Close the back of a servo motor's housing, and carry the rear bearing, an angle sensor and its cover. Datum: the housing's rear face on the axis, forward positive, mm.

- Housing: bore 34.4; M2 threads on radius 20.3 at 64, 206 and 334°, for screws with button heads of 3.5 x 1.3, which pass just outside the cover. The winding starts at +5.3, outside radius 9.6; the rotor's end is at +8.9.
- Bearing: 13 x 4, from +4.5 to +8.5, free to slide. A wave washer behind it needs 0.8 and pushes back with 11 N. Radial load 38 N.
- Sensor stator: 26.5 diameter, front at +2.7, rim back to −4.3. It is turned to phase it, then held by three clamps with M2 screws on radius 15.2 at 30, 150 and 270°. Its leads, at 35°, need 72° of swing.
- Sensor rotor: 13.4 diameter, front at +2.7. The shaft ahead of it is 5 mm.
- Cover: 37 outside, 36 bore, rim at −2.5, inner end face at −14.5, M2 screws on radius 15.2.

15,000 a year, indoors.

Ears, posts and a deck on one small body suit die casting in A380, with 1.5° of draft outside and 2° inside. The fits are cut afterwards: spigot and bearing seat are turned together, so the bearing follows the housing's bore.

The bearing sits in a 16.4 mm hub that reaches forward inside the winding, with 1.4 mm to spare, so it adds little length. Its seat is 13.01 mm and lets the ring slide under the washer. The web behind the washer is only 0.6 mm, which is enough for 11 N.

Three posts carry the cover. They stand at 90, 210 and 330°, between the clamps, and leave the sensor's leads nearly 100° clear to swing in. Their feet also centre the cover, with about 0.3 mm of play.

The clamp seats are spot-faced to −4.15. The sensor's rim then stands 0.15 mm proud, and the clamps pinch it.

The part in CadQuery (millimetres):

```python
"""Rear shield. Die cast. Z = 0 lies on the housing's rear face.

Stations (X_...) are measured from the motor's mounting face, 57.5 ahead of it; from_body_end converts them.
"""

import math
import cadquery as cq

LEAD_IN = 0.3                                   # chamfer on bores, seats and spigots
SLIP = 0.02                                     # play of a spigot, taken off the shaft
CAST_DRAFT, CORE_DRAFT = 1.5, 2                 # on the die castings, outside and inside
M2 = 2
M2_CLEAR = 2.2
X_BODY_END = -57.5
REAR_BORE_D = 34.4
EAR_R, EAR_ANGLES = 20.3, (64, 206, 334)
REAR_BEARING_D = 13
REAR_BEARING_W = 4
X_REAR_BEARING = -53
WAVE_GAP = 0.8
RESOLVER_D = 26.5
RESOLVER_RIM_L = 7
X_RESOLVER = -54.8
CLAMP_PINCH = 0.15                              # the resolver's rim stands so far above the clamps' seats, so the clamps tip onto their heels
X_CAN_END = -72.5
CAN_WALL = 0.5
EAR_D, EAR_T, EAR_EDGE_R, EAR_CENTRE_R, EAR_RECESS_D = 4.8, 1.8, 0.6, 20.9, 3.2
EAR_RECESS = 1
RIM_D, RIM_T, NECK_D = 36, 1, 34.6
REAR_SPIGOT_L, REAR_HUB_D, REAR_HOLE_D, CAST_R = 4.2, 16.4, 9, 0.8
ROTOR_ROOM_D, ROTOR_ROOM = 15, 0.4              # in front of the resolver's rotor
SEAT_CORE_D = 25.6                              # the resolver's seat as cast, at its floor; it opens into a lead-in
X_REAR_HUB, X_CLAMP = X_REAR_BEARING + REAR_BEARING_W, X_RESOLVER - RESOLVER_RIM_L
X_DECK, X_POSTS = X_CLAMP + CLAMP_PINCH, X_CAN_END + CAN_WALL
DECK_R, POST_ANGLES, CLAMP_ANGLES = 15.2, (90, 210, 330), (30, 150, 270)        # the resolver's leads swing through a whole pole pair between two posts
POST_D, POST_EDGE_R = 5.4, 0.6                  # their feet centre the can, with 0.3 of play
SPOT_FACE_D, SPOT_FACE = 8, 0.4                 # seats of the clamps
DECK_DRILL = 5.8


def polar(radius, angles):
    return [(radius * math.cos(math.radians(a)), radius * math.sin(math.radians(a))) for a in angles]


def slope(angle):
    return math.tan(math.radians(angle))


def turned(points):
    """The solid of revolution about Z, through (diameter, z)."""
    return (
        cq.Workplane("XZ")
        .polyline([(d / 2, z) for d, z in points])
        .close()
        .revolve(360, (0, 0, 0), (0, 1, 0))
    )


def from_body_end(points):
    return [(d, x - X_BODY_END) for d, x in points]


REAR_HUB_TOP_D, SPIGOT_D = REAR_HUB_D - 2 * (X_REAR_HUB - X_BODY_END - REAR_SPIGOT_L) * slope(CAST_DRAFT), REAR_BORE_D - SLIP
REAR_HUB = from_body_end([(REAR_HUB_TOP_D, X_REAR_HUB), (REAR_HUB_D, X_BODY_END + REAR_SPIGOT_L)])
REAR_SPIGOT = [(SPIGOT_D - 2 * LEAD_IN, REAR_SPIGOT_L), (SPIGOT_D, REAR_SPIGOT_L - LEAD_IN), (SPIGOT_D, 0)]
RESOLVER_SEAT = from_body_end([(RESOLVER_D + SLIP, X_POSTS), (RESOLVER_D + SLIP, X_RESOLVER), (ROTOR_ROOM_D, X_RESOLVER),
                               (ROTOR_ROOM_D - ROTOR_ROOM, X_RESOLVER + ROTOR_ROOM), (REAR_HOLE_D, X_RESOLVER + ROTOR_ROOM)])
REAR_BEARING_SEAT = from_body_end([(REAR_BEARING_D + 2 * LEAD_IN, X_REAR_HUB), (REAR_BEARING_D + SLIP / 2, X_REAR_HUB - LEAD_IN),
                                   (REAR_BEARING_D + SLIP / 2, X_REAR_BEARING - WAVE_GAP), (REAR_HOLE_D, X_REAR_BEARING - WAVE_GAP)])
SEAT_CORE = from_body_end([(SEAT_CORE_D + 2 * (X_RESOLVER - X_POSTS) * slope(CORE_DRAFT), X_POSTS), (SEAT_CORE_D, X_RESOLVER)])


def rear_shield_back():
    """Ears, rim, neck and posts, which stay as cast."""
    deck, posts = X_DECK - SPOT_FACE - X_BODY_END, X_POSTS - X_BODY_END
    back = turned([(0, 0), (RIM_D, 0), (RIM_D - 2 * RIM_T * slope(CAST_DRAFT), -RIM_T), (NECK_D, -RIM_T),
                   (NECK_D + 2 * (deck + RIM_T) * slope(CAST_DRAFT), deck), (0, deck)])
    start, end = DECK_R - EAR_D / 2, EAR_CENTRE_R
    ear = (
        cq.Workplane("XY")
        .center((start + end) / 2, 0)
        .slot2D(end - start + EAR_D, EAR_D)
        .extrude(-EAR_T, taper=CAST_DRAFT)
        .faces("<Z")
        .edges()
        .fillet(EAR_EDGE_R)
    )
    for angle in EAR_ANGLES:
        back = back.union(ear.rotate((0, 0, 0), (0, 0, 1), angle))
    post = (
        cq.Workplane("XY", origin=(0, 0, -RIM_T))
        .circle(POST_D / 2)
        .extrude(posts + RIM_T, taper=CAST_DRAFT)
        .faces("<Z")
        .edges()
        .fillet(POST_EDGE_R)
    )
    for x, y in polar(DECK_R, POST_ANGLES):
        back = back.union(post.translate((x, y, 0)))
    return back


back, deck, posts = rear_shield_back(), X_DECK - X_BODY_END, X_POSTS - X_BODY_END
hub = (
    turned([(0, REAR_HUB[0][1]), *REAR_HUB, *REAR_SPIGOT, (0, 0)])
    .edges(cq.selectors.RadiusNthSelector(1))   # the hub's foot
    .fillet(CAST_R)
)
shield = (
    back.union(hub)
    .cut(turned([(0, posts), *SEAT_CORE, (0, SEAT_CORE[-1][1])]))
    .cut(turned([(0, posts), *RESOLVER_SEAT, *REAR_BEARING_SEAT[::-1], (0, REAR_HUB[0][1])]))
    .cut(cq.Workplane("XY").pushPoints(polar(EAR_CENTRE_R, EAR_ANGLES)).circle(EAR_RECESS_D / 2).extrude(-EAR_RECESS))
    .cut(cq.Workplane("XY").pushPoints(polar(EAR_R, EAR_ANGLES)).circle(M2_CLEAR / 2).extrude(2 * EAR_T, both=True))
)
for level, angles, d, depth in ((deck, CLAMP_ANGLES, SPOT_FACE_D, -SPOT_FACE), (deck, CLAMP_ANGLES, M2, DECK_DRILL), (posts, POST_ANGLES, M2, DECK_DRILL)):
    shield = shield.cut(
        cq.Workplane("XY", origin=(0, 0, level)).pushPoints(polar(DECK_R, angles)).circle(d / 2).extrude(depth)
    )

result = shield
```
